- The front axle of a four-wheeled robot rocks on this fixed shaft, 2° each way, whenever the floor is uneven.
- Datum: the inner face of the front support plate. The rear plate's inner face is 160 mm behind it. Both plates are 6 mm thick, with reamed 20 mm bores in line.
- Two flanged, PTFE-lined bushes of 20 mm bore turn on the shaft. Each reaches from 0.5 to 17 mm inside its plate.
- The shaft must not wander endways, and must come out lengthways for service.
- Load: 1,700 N down, shared by the two bushes.
- Water from mopped floors reaches it, and nobody will grease it.
- 200 a year.

Dry PTFE bushes last only on a smooth surface that doesn't rust, so this is a ground stainless shaft. Type 303 turns and taps easily.

The diameter is 19.96 mm, which slides through the 20 mm bores by hand. The length is 172 mm: the 160 mm gap and both plates, so the ends finish flush outside. Each end is tapped M8, 17 mm deep, for a screw and a large washer that bears on the plate. That holds the shaft endways without a shoulder, and it pulls out either way. The ends have 1 mm chamfers, so they enter the bushes without scraping the lining.

Strength is no issue. Each end carries 850 N about 12 mm from the middle of its plate, so 10 N·m. Even where the M8 hole weakens it, the section has 761 mm³, which gives 13 MPa.

The part in FreeCAD (millimetres):

```python
"""Rocker shaft. Its origin lies at mid-length, 80 mm behind the datum, and z runs along the shaft to the rear."""

import FreeCAD as App
import Part
from FreeCAD import Vector

PLATE = 6
PITCH = {3: 0.5, 4: 0.7, 5: 0.8, 6: 1, 8: 1.25, 10: 1.5, 12: 1.75, 22: 1.5}
SHAFT_D = 20
SHAFT_PLAY = 0.04
SHAFT_TAP = 17
SHAFT_DRILL = 21
ROCKER_BAY = 160

ROCKER_SHAFT_L = ROCKER_BAY + 2 * PLATE
SHAFT_EDGE = 1
length = ROCKER_SHAFT_L

d, half, core = SHAFT_D - SHAFT_PLAY, length / 2, 8 - PITCH[8]

shaft = Part.makeCylinder(d / 2, length, Vector(0, 0, -half))
rims = [e for e in shaft.Edges if isinstance(e.Curve, Part.Circle)]
shaft = shaft.makeChamfer(SHAFT_EDGE, rims)

thread = Part.makeCylinder(8 / 2, SHAFT_TAP, Vector(0, 0, half - SHAFT_TAP))
drill = Part.makeCylinder(core / 2, SHAFT_DRILL, Vector(0, 0, half - SHAFT_DRILL))
tip = Part.makeCone(0, core / 2, 2, Vector(0, 0, half - SHAFT_DRILL - 2))
end = thread.multiFuse([drill, tip]).removeSplitter()

result = shaft.cut(end).cut(end.rotated(Vector(0, 0, 0), Vector(1, 0, 0), 180))
Part.show(result)
```
